This hollow hub joins motor, brake and gear input in a robot joint. Distances run back from its front end.

- Gear input: 35 mm socket, 2.5 mm deep, four M3 screws on a 28.5 mm circle.
- Front ball bearing 35 × 47 × 7, from 2.5 mm.
- Motor rotor: 38 mm bore, 24 mm long, from 18 mm, bonded on.
- Brake disc: 2.5 mm thick, from 48.5 mm. It must float 0.2 mm each way along the axis and turn with the hub; its 37 mm bore has two flats, 35.7 mm apart.
- Rear ball bearing 35 × 44 × 5, from 55.5 mm.
- Encoder ring: 34 mm bore, 3 mm long, from 61 mm.
- Inside: a 20 mm shaft turns separately. Its seal (25 mm outside, 3 mm long) starts at 53 mm, and its bearing (27 mm outside, 4 mm long) at 56.5 mm.
- 1.6 Nm from the motor, 1.76 Nm from the brake, 2,600 rpm.
- 800 a year.

Nearly every surface is a round seat on one axis, so the hub is turned, and only the flats and threads need a second operation. Steel C45 expands like the bearings pressed on it, and holds M3 threads with just 1.7 mm of metal outside them.

Outside, the diameters step down toward the rear from a 41 mm flange: 38 mm for the rotor, just under 37 mm at the brake, 35 mm for the rear bearing, 34 mm for the encoder. So these parts all slide on from behind. The flange stops the rotor, and a small collar in front of it stops the front bearing.

Two flats 35.6 mm apart drive the brake disc. They start at the step to the rotor's seat, at 47.5 mm, which is 1 mm in front of the disc: it floats forward its 0.2 mm and still clears the step by 0.8 mm. With the step at 48.5 mm, just where the disc begins, it would lack that 0.2 mm, and the brake would press it against the hub instead of gripping both its faces. The rotor ends at 42 mm, so there is room. The front pilot has 0.02 mm of play in the gear's socket, which keeps the gear input centred. The bore is 21.5 mm at the front, so it clears the inner shaft by 0.75 mm a side.

The part in CadQuery (millimetres):

```python
"""Large rotor hub. Its front end lies at z = -14.5, and its rear points to -z."""

import math
import cadquery as cq

PITCH = {2: 0.4, 2.5: 0.45, 3: 0.5, 4: 0.7, 5: 0.8, 6: 1, 8: 1.25}
DRILL_POINT = 140
PRESS = 0.03
SLIP = 0.04
CENTRED = 0.02  # clearance of the pilots that centre reducer, rotor and encoder rings
ARM = dict(  # A1 to A5
    tube_d=20, wave_circle=(28.5, 3), wave_pilot=2.5, bearing=(35, 47, 7), rear=(35, 44, 5), tail=(20, 27, 4),
    rotor_bore=38, winding=6, brake_t=13, shaft_seal=(20, 25, 3))
RETAINER_T = 1
CODE_T = 3
CODE_GAP = 0.5


class Drive:
    """One size of cartridge, with the heights that follow from its parts."""

    def __init__(self, **sizes):
        self.tube_d = sizes["tube_d"]
        self.wave_circle, self.wave_pilot = sizes["wave_circle"], sizes["wave_pilot"]
        self.spline_z, self.stack, self.winding = sizes["spline_z"], sizes["stack"], sizes["winding"]
        self.rotor_bore, self.brake_t = sizes["rotor_bore"], sizes["brake_t"]
        self.bearing, self.rear, self.tail, self.shaft_seal = sizes["bearing"], sizes["rear"], sizes["tail"], sizes["shaft_seal"]
        self.floor_z = self.spline_z - RETAINER_T
        self.hub_z = self.floor_z + self.wave_pilot  # front of the rotor hub
        self.bearing_z = self.floor_z - self.bearing[2]
        self.stator_z = self.bearing_z - 2.5 - self.winding  # front of the iron
        self.rear_z = self.stator_z - self.stack - self.winding - 1.5
        self.brake_z = self.rear_z - self.brake_t
        self.seal_z = self.brake_z + self.tail[2] + 0.5  # back of the shaft seal
        self.disc_z = self.rear_z - 1  # front faces of the brake disc, the two encoder rings and the readers
        self.motor_code_z = self.brake_z - CODE_GAP


LARGE = Drive(spline_z=-16, stack=22, **ARM)


def broken(outline):
    """Corners (radius, z) of a half section that is given as (diameter, z) or (diameter, z, chamfer)."""
    points, corners = [cq.Vector(p[0] / 2, p[1]) for p in outline], []
    for k, (point, given) in enumerate(zip(points, outline)):
        sides = (points[k - 1], points[(k + 1) % len(points)])
        corners += [point + (side - point).normalized() * given[2] for side in sides] if len(given) > 2 else [point]
    return [(p.x, p.y) for p in corners]


def turned(outline):
    """A solid of revolution about the z axis."""
    return cq.Workplane("XZ").polyline(broken(outline)).close().revolve(360, (0, 0, 0), (0, 1, 0))


def tap_drill(thread):
    return round(thread - PITCH[thread], 2)


def drill_depth(thread, depth):
    return depth + 2 * PITCH[thread]


def tapped(places, thread, depth):
    """Blind tapped holes, with the drill's run-out and point."""
    core, floor = tap_drill(thread), -drill_depth(thread, depth)
    tool = turned([(0, 0), (thread, 0), (thread, -depth), (core, -depth), (core, floor), (0, floor - core / 2 / math.tan(math.radians(DRILL_POINT / 2)))]).val()
    return places.eachpoint(lambda place: tool.moved(place), useLocalCoordinates=True)


BREAK, FLATS_UNDER = 0.3, 2.4
DISC_ROOM = 1  # the flats and the step to the rotor's seat start so far in front of the brake disc, which floats 0.2 each way


def wave_tap(drive):
    return 2.5 * drive.wave_circle[1] + 0.5


def wave_holes(drive, z):
    return cq.Workplane("XY", origin=(0, 0, z)).polarArray(drive.wave_circle[0] / 2, 0, 360, 4)


def hub_outline(drive):
    """From the rear: seats of encoder ring, rear bearing, brake disc, rotor and front bearing, and the wave generator's pilot. Inside: shaft seal and tail bearing."""
    code, slide, brake, rotor = drive.rear[0] - 1 - CENTRED, drive.rear[0] - CENTRED, drive.rotor_bore - 1 - 2 * SLIP, drive.rotor_bore - SLIP
    flange, collar, seat, pilot = drive.rotor_bore + 3, drive.bearing[0] + 3.5, drive.bearing[0] + PRESS / 2, drive.bearing[0] - CENTRED
    bore, seal, tail = drive.tube_d + 1.5, drive.shaft_seal[1], drive.tail[1] - PRESS / 2
    end, stop_z, tail_z = drive.motor_code_z - CODE_T, drive.brake_z + drive.rear[2] + 0.5, drive.brake_z + drive.tail[2]
    seal_z = drive.seal_z + drive.shaft_seal[2]
    return [(code, end, BREAK), (code, drive.motor_code_z), (slide, drive.motor_code_z, 0.2), (slide, stop_z), (brake, stop_z, 0.2), (brake, drive.disc_z + DISC_ROOM), (rotor, drive.disc_z + DISC_ROOM, 0.2), (rotor, drive.stator_z),
            (flange, drive.stator_z), (flange, drive.bearing_z - 1), (collar, drive.bearing_z - 1), (collar, drive.bearing_z), (seat, drive.bearing_z), (seat, drive.floor_z - 0.5),
            (pilot, drive.floor_z), (pilot, drive.hub_z, BREAK), (bore, drive.hub_z), (bore, drive.bearing_z), (seal - 2, drive.bearing_z - 1), (seal - 2, seal_z), (seal, seal_z), (seal, tail_z, BREAK),
            (tail, tail_z), (tail, drive.brake_z), (tail + 0.2, drive.brake_z - 0.5), (tail + 0.2, end, BREAK)]


def hub_flats(drive):
    """What is milled off the hub's rear for the two flats that drive the brake disc."""
    return (
        cq.Workplane("XY", origin=(0, 0, drive.disc_z + DISC_ROOM))
        .rarray(drive.rotor_bore - FLATS_UNDER + 5, 1, 2, 1)
        .rect(5, 20)
        .extrude(-20)
    )


drive = LARGE

result = (
    turned(hub_outline(drive))
    .cut(hub_flats(drive))
    .cut(tapped(wave_holes(drive, drive.hub_z), drive.wave_circle[1], wave_tap(drive)))
)
```
